A motor and a hand lever wind a spring through this shaft, and the spring then throws it round to close a circuit breaker. Positions are from the cam's middle plane, plus to the right. Needle bearings without inner rings, 25 mm bore and 20 wide, are centred at -63.8 and +63.8. Between them the cam, a stop arm and a small switch cam, with their spacers, fill -53.5 to +53.5; cams and arm have Ø30 bores with two flats 25 apart. A crank 16 thick starts at -91, and two ratchet drivers with a sleeve between them fill 86.7 to 100.3; these have Ø25 bores with flats 20 apart. A cap with an M8 bolt clamps the drivers endwise. Beside them a pawl carrier's plate, 6 thick and bored 25.03, swings on the round shaft from 80.5 to 86.5.

The cam is loaded with up to 6.7 kN, the crank's spring pulls 3 kN at -101.5, and the torque reaches 66 N m. Yearly need: 600.

Cams, stop arm, crank and drivers must keep their angle under shocks, so the torque goes through flats and not through keys, whose slots would weaken it. The middle is Ø30 with flats 25 apart, and both ends are Ø25 with flats 20 apart. Where the end flats stop, they leave 2.5 mm steps; crank and drivers seat against these.

The cam's load bends the middle with 6700 × 127.6 / 4 = 214 N m, which is 91 MPa across the flats. The crank's overhang gives 3000 × 37.7 = 113 N m, or 74 MPa, at the left journal.

Needles run on the journals, so the shaft is turned from 16MnCr5, case hardened except at its ends, and ground to 24.99 mm. Shallow grooves beside the shoulders let the wheel run out.

It ends at 100.1, 0.2 short of the cap, so the M8 bolt clamps the drivers and not the shaft. The thread is 18 mm deep.

The part in CadQuery (millimetres):

```python
"""Camshaft."""

import cadquery as cq

SIDES = (-1, 1)
PITCH = {3: 0.5, 4: 0.7, 5: 0.8, 6: 1, 8: 1.25, 10: 1.5, 12: 1.75, 14: 1, 16: 2}  # ISO 261 coarse, but M14 fine
NEEDLE_RUN = 0.01  # comes off a shaft that needles run on
END_PLAY = 0.2
TAP_ROOM = 2  # pitches of core hole under a blind thread
EDGE = 0.4  # half the chamfer on the shaft's ends
SOCKET_AT = (90.5, 378.5)
SHAFT_D = 30
SHAFT_FLATS = 25
JOURNAL_D = 25
JOURNAL_FLATS = 20
SHAFT_X = 53.5
SHAFT_THREAD = 18
SOCKET_X = SOCKET_AT[0] - 10
ROCKER_T = 6
DRIVER_X = SOCKET_X + ROCKER_T + END_PLAY
DRIVER_T = 3
RATCHET_SLEEVE_L = 7.6
SHAFT_CAP_X = DRIVER_X + 2 * DRIVER_T + RATCHET_SLEEVE_L
CLOSING_CRANK_X = -91
CLOSING_CRANK_T = 16
CAMSHAFT_ENDS = CLOSING_CRANK_X, SHAFT_CAP_X - END_PLAY
CAMSHAFT_FLATS = [(JOURNAL_FLATS, CLOSING_CRANK_X, CLOSING_CRANK_X + CLOSING_CRANK_T), (SHAFT_FLATS, -SHAFT_X, SHAFT_X), (JOURNAL_FLATS, DRIVER_X, CAMSHAFT_ENDS[1])]


def tap(z, d, depth):
    """A blind thread, with the core hole and the drill's point under it."""
    core, floor = round(d - PITCH[d], 1) / 2, depth + TAP_ROOM * PITCH[d]
    return (
        cq.Workplane("XZ", origin=(0, 0, z))
        .polyline([(0, 0), (d / 2, 0), (d / 2, -depth), (core, -depth), (core, -floor), (0, -floor - 0.6 * core)])
        .close()
        .revolve(360, (0, 0, 0), (0, 1, 0))
    )


start, end = CAMSHAFT_ENDS
shaft = (
    cq.Workplane("XY", origin=(0, 0, start))
    .circle((JOURNAL_D - NEEDLE_RUN) / 2)
    .extrude(end - start)
    .faces("<Z or >Z")
    .edges()
    .chamfer(2 * EDGE)
    .union(cq.Workplane("XY").cylinder(2 * SHAFT_X, SHAFT_D / 2))
)
for s in SIDES:
    recess = (
        cq.Workplane("XY", origin=(0, 0, s * SHAFT_X))
        .circle(JOURNAL_D)
        .circle((JOURNAL_D - 0.6) / 2)
        .extrude(s * 1.5)
    )
    shaft = shaft.cut(recess)  # for the grinding wheel
for flats, z0, z1 in CAMSHAFT_FLATS:
    sides = (
        cq.Workplane("XY", origin=(0, 0, z0))
        .pushPoints([(0, s * (flats + SHAFT_D) / 2) for s in SIDES])
        .rect(2 * SHAFT_D, SHAFT_D)
        .extrude(z1 - z0)
    )
    shaft = shaft.cut(sides)
shaft = shaft.cut(tap(end, 8, SHAFT_THREAD))

result = shaft
```
